- Grips up to three leads where they pass through the middle of a robot joint, so that twisting never reaches their plugs.
- Sits in a 17 mm round hole in a wall 1.6 mm thick: a circuit board on one side of the joint, an aluminium web on the other.
- Datum: the hole's centre. Leads: 3.8 mm at (−0.6, −2.6), 3.4 mm at (2.8, 0.5), 2.2 mm at (−1.6, 1.9).
- Behind the web there is a clear bore of 21 mm.
- The leads already have plugs on when this part is fitted, and the plugs are wider than the holes.
- Between two of these, at least 119 mm apart, the leads twist by up to 215° each way.
- It must come out by hand for service.
- 3,200 a year.

The part has to open for the leads and then close on them. I mould it in EPDM as a plug with a hole for each lead, and a 0.6 mm slit from each hole to the rim. A lead is pushed in sideways, so its connector never has to pass.

The wall does the clamping. The waist is moulded 17.6 mm across for a 17 mm hole. Pressing it in takes 1.9 mm off its circumference, and the three slits give up 1.8 mm between them, so they shut and the rubber tightens on the leads.

Two lips, 1.5 mm thick and 20 mm across, hold it on both sides of the 1.6 mm wall and still fit the 21 mm bore. Their outer edges are chamfered 0.5 mm to help them through by hand. The thinnest rubber between two leads is 1 mm.

The part in CadQuery (millimetres):

```python
"""Small board grommet."""

import cadquery as cq

GROMMET_LIP, GROMMET_OVER, GROMMET_SLIT = 1.5, 0.6, 0.6
BOARD_T = 1.6

NARROW_LANES = {"power": (-0.6, -2.6), "bus": (2.8, 0.5), "aux": (-1.6, 1.9)}
BOARD_HOLE = 17
PAIR_D = 3.8  # diameter of the motor rail's pair
BUS_D, AUX_D = 3.4, 2.2  # the jacketed EtherCAT and stop pairs, and the two cores of the logic and brake rails


def grommet_blank():
    waist, rim, top = BOARD_HOLE + GROMMET_OVER, BOARD_HOLE + 2 * GROMMET_LIP, BOARD_T / 2 + GROMMET_LIP
    return (
        cq.Workplane("XZ")
        .polyline([
            (0, top), (rim / 2, top), (rim / 2, BOARD_T / 2), (waist / 2, BOARD_T / 2),
            (waist / 2, -BOARD_T / 2), (rim / 2, -BOARD_T / 2), (rim / 2, -top), (0, -top),
        ])
        .close()
        .revolve(360, (0, 0, 0), (0, 1, 0))
        .faces("<Z or >Z").edges().chamfer(0.5)
    )


def grommet_way(kind, lead, angle):
    """A hole for a lead, with a slit out to the rim."""
    depth = BOARD_T + GROMMET_LIP
    slit = (
        cq.Workplane("XY")
        .box(BOARD_HOLE, GROMMET_SLIT, 2 * depth, centered=(False, True, True))
        .rotate((0, 0, 0), (0, 0, 1), angle)
    )
    x, y = NARROW_LANES[kind]
    return cq.Workplane("XY").circle(lead / 2).extrude(depth, both=True).union(slit).translate((x, y, 0))


plug = grommet_blank()
for kind, lead, angle in (("power", PAIR_D, 270), ("bus", BUS_D, 0), ("aux", AUX_D, 135)):
    plug = plug.cut(grommet_way(kind, lead, angle))

result = plug
```
